A patient on a training machine holds a cord. Pulling it must take a key off a magnetic switch and so stop the machine.

1. The key holds a disc magnet, 15 mm in diameter and 3 mm thick, flush against the switch's steel seat. The seat is flat and 19 mm square.
2. The cord is 2.5 mm thick and is tied to the key. It may be pulled from any side.
3. Staff put the key back with gloved fingers, and must see at once whether it is in place.
4. It will be dropped on hard floors and wiped with disinfectant.
5. 200 a year.

The key has to come off at a light pull from any side, so it has no catch and no guide: only the magnet holds it. I turn it from orange ABS rod, which gives the warning colour right through, survives drops and needs no mould for 200 pieces.

A pocket 15.25 mm wide and 3 mm deep takes the magnet, bonded in flush with the underside. The base is 30 mm across, so it overhangs the 19 mm seat by 5.5 mm at the middle of each side, which gives gloved fingers a rim to hold. Above it stands a 16 mm grip, and the whole key is 11 mm high.

The cord goes through a 3 mm cross hole, 7.5 mm above the seat. A sideways pull there slides the magnet off the flat seat, which takes less force than a straight lift.

The part in CadQuery (millimetres):

```python
"""Stop key. Its magnet holds it on the steel seat of the switch; the patient's cord pulls it off."""

import cadquery as cq

MAGNET, KEY_D, KEY_H, KEY_EYE = (15, 3), 30, 11, 7.5  # the key of the magnetic stop

profile = [
    (0, MAGNET[1]),
    ((MAGNET[0] + 0.25) / 2, MAGNET[1]),
    ((MAGNET[0] + 0.25) / 2, 0),
    (KEY_D / 2, 0),
    (KEY_D / 2, 3),
    (KEY_D / 2 - 2, 5),
    (8, 5),
    (8, KEY_H - 1),
    (7, KEY_H),
    (0, KEY_H),
]

eye = cq.Workplane("XZ").center(0, KEY_EYE).circle(3 / 2).extrude(KEY_D / 2, both=True)

key = (
    cq.Workplane("XZ")
    .polyline(profile)
    .close()
    .revolve(360, (0, 0, 0), (0, 1, 0))
    .cut(eye)
)

result = key
```
